Design the piston for a 20 mm air cylinder in a gripper, worked both ways at up to 0.7 MPa, which is screwed on and off through the bore from the rear. Measured back from its front end, where a rod with a 5.96 × 1.7 mm pilot and an M5 stud reaching 11.2 mm, threaded from 2.9 mm on, enters, it carries a 20 × 14 × 2.2 seal, an 18 × 12 × 3 ring magnet and a cup, 2.9 mm deep, over the magnet with a 10 H7 hole through a 1.4 mm floor; the cup's rim runs in the bore and guides the whole. A 16 × 9.5 × 2 rubber bumper at each end puts the stop faces 1 mm ahead of the front end and 12 mm behind it, and the cover behind has a pocket 12 mm across and 4 mm deep; 2,000 a year.

The cup does the guiding, so the piston's own lands are turned to 19.7 mm, 0.14 mm off the coated bore when centred. That lets me use light 6061-T6, anodised, with everything but the hexagon made in one chucking.

The front stop face fixes the cup's seat: 2 mm of bumper and 1.4 mm of floor, less 1 mm, put it 2.4 mm back. The magnet's spigot is 3.1 mm long, so the cup seats on metal and blows bypass the magnet. The nose is 10.03 mm, +0.018/0, which is 0.015 to 0.048 mm tight in the H7 hole.

The M5 thread is blind, so no air leaks along it. Its hole is finished with a flat-ended drill, which leaves 1.4 mm behind it; a 118° point would leave only 0.14 mm. Its first turns are bored away to let the rod's shoulder seat. At the rear a 10 mm hexagon takes a socket, and its corners keep the bumper on a 9.8 mm neck.

The model, in CadQuery:

```python
"""Piston, from its rear end: the hexagon's end face is on z = 0, the front end that the brief measures from is at z = 15."""

import math

import cadquery as cq

M5 = (5, 0.8)
TAP_ROOM = 1.5  # pitches of drilled hole under a blind thread
EDGE = 0.3  # chamfer on turned edges
BORE = 20
PILOT_HOLE, PILOT_L = 6, 1.7  # the pilot centres the piston, the thread only draws it on
STUD_L = 11.2
STUD_PLAIN = PILOT_L + TAP_ROOM * M5[1]
PILOT_DEPTH = STUD_PLAIN + M5[1]  # the piston's thread stops a pitch short of the stud's run-out, so that the shoulder seats
BUMPER_T = 2
MAGNET_ID = 12
MAGNET_H = 3
MAGNET_PLAY, MAGNET_END_PLAY = 0.2, 0.1  # the holder seats on the spigot, not on the magnet
HOLDER_HOLE, HOLDER_FLANGE = 10, 1.4
PISTON_D = BORE - 0.3  # its lands never touch the bore
BOSS_D, BOSS_H, BOSS_AF = 11.4, 3, 10  # hexagon for a 10 mm socket; its corners keep the rear bumper on
NECK_D = 9.8  # the rear bumper is stretched on to it
LAND, LAND_EDGE = 1, 0.2
PISTON_GROOVE_D, PISTON_GROOVE_W = 14, 2.5  # for a 20 x 14 piston seal
PISTON_BACK_Z = BOSS_H + BUMPER_T
PISTON_GROOVE_Z = PISTON_BACK_Z + LAND
MAGNET_SEAT_Z = PISTON_GROOVE_Z + PISTON_GROOVE_W + LAND
SPIGOT_D = MAGNET_ID - MAGNET_PLAY
HOLDER_SEAT_Z = MAGNET_SEAT_Z + MAGNET_H + MAGNET_END_PLAY
NOSE_D, NOSE_H = HOLDER_HOLE + 0.03, HOLDER_FLANGE + BUMPER_T / 2  # the holder is pressed on it, the front bumper stretched over it
PISTON_H = HOLDER_SEAT_Z + NOSE_H
PISTON_THREAD = STUD_L + TAP_ROOM * M5[1]  # blind, so that no air passes along it


def tap_drill(thread):
    return thread[0] - thread[1]


def drilled_depth(thread, depth):
    return depth + TAP_ROOM * thread[1]


r, root = PISTON_D / 2, PISTON_GROOVE_D / 2
boss, neck, spigot, nose = BOSS_D / 2, NECK_D / 2, SPIGOT_D / 2, NOSE_D / 2
groove_top = PISTON_GROOVE_Z + PISTON_GROOVE_W

# Boss, bumper neck, the seal groove between its lands, magnet spigot and nose
piston = (
    cq.Workplane("XZ")
    .polyline([
        (0, 0), (boss - EDGE, 0), (boss, EDGE), (boss, BOSS_H), (neck, BOSS_H), (neck, PISTON_BACK_Z),
        (r - LAND_EDGE, PISTON_BACK_Z), (r, PISTON_BACK_Z + LAND_EDGE),
        (r, PISTON_GROOVE_Z), (root, PISTON_GROOVE_Z), (root, groove_top), (r, groove_top),
        (r, MAGNET_SEAT_Z - LAND_EDGE), (r - LAND_EDGE, MAGNET_SEAT_Z), (spigot, MAGNET_SEAT_Z),
        (spigot, HOLDER_SEAT_Z), (nose, HOLDER_SEAT_Z), (nose, PISTON_H - EDGE), (nose - EDGE, PISTON_H), (0, PISTON_H)])
    .close()
    .revolve(360, (0, 0, 0), (0, 1, 0))
)

# Blind thread behind the seat of the rod's pilot
piston = (
    piston
    .faces(">Z").workplane().hole(tap_drill(M5), drilled_depth(M5, PISTON_THREAD))
    .faces(">Z").workplane().hole(M5[0], PISTON_THREAD)
    .faces(">Z").workplane().cskHole(PILOT_HOLE, PILOT_HOLE + 2 * EDGE, 90, PILOT_DEPTH)
)

# Hexagon
piston = piston.cut(
    cq.Workplane("XY").circle(r).polygon(6, BOSS_AF / math.cos(math.pi / 6)).extrude(BOSS_H)
)

result = piston
```
